A drone's battery drops onto a two-pole socket outdoors, among spray and wash-down jets. Something has to keep water out of the contact wells while the pack is in.

Datum: centre of the socket's top face.
- Socket top: 24 mm (x) by 72 mm (y), flat.
- Two wells, each 8.8 mm wide in x, from 7 to 31 mm out on either side in y.
- A blade 3.2 mm thick enters each well, from 8.2 to 29.8 mm out. The pack can sit 0.5 mm off in any direction.
- The pack's flat underside stops 4 mm above the socket and can lift to 4.7 mm within its latch.
- The latch's hook passes down one long side, and its tip reaches in to x = 10.
- It stays on the socket when the pack is pulled, many times a day.
- 300 needed yearly.

The gap varies from 4 to 4.7 mm, so the seal has to be soft and thick enough to stay squeezed across that range. Closed-cell EPDM foam 6 mm thick is squeezed by 33% with the pack down and by 22% with it lifted. The cells must be closed: open ones would soak up water and pass it on into the wells. A thin solid gasket couldn't follow that.

It is a flat frame, laser cut from sheet and glued to the socket. There are two windows, so each pole has a closed ring of foam round it. Each window is 5.2 x 24 mm, which leaves 1 mm beside the blade's faces and more than that at its ends, so a pack that sits 0.5 mm off doesn't drag the foam down. The frame is 72 mm long but only 18 mm wide: its edge at x = 9 stays at least 0.5 mm clear of the hook. It is the same on both sides, so it can't be glued on the wrong way round.

CAD program (CadQuery, mm):

```python
"""Socket seal. A frame round each well."""

import cadquery as cq

SIDES = (1, -1)
BLADE_Y = (8, 30)
BLADE_HALF = 1.6
SOCKET_HALF = 12
SOCKET_WIDE = 36
CONTACT_FLOAT = 1
LATCH_BITE = 2
SOCKET_SEAL = 6


x, (near, far) = BLADE_HALF + CONTACT_FLOAT, BLADE_Y
seal = (
    cq.Workplane("XY")
    .rect(2 * (SOCKET_HALF - LATCH_BITE - 1), 2 * SOCKET_WIDE)
    .extrude(SOCKET_SEAL)
    .edges("|Z")
    .fillet(3)
)
for s in SIDES:
    well = (
        cq.Workplane("XY")
        .center(0, s * (near + far) / 2)
        .rect(2 * x, far - near + 2 * CONTACT_FLOAT)
        .extrude(SOCKET_SEAL)
        .edges("|Z")
        .fillet(1)
    )
    seal = seal.cut(well)

result = seal
```
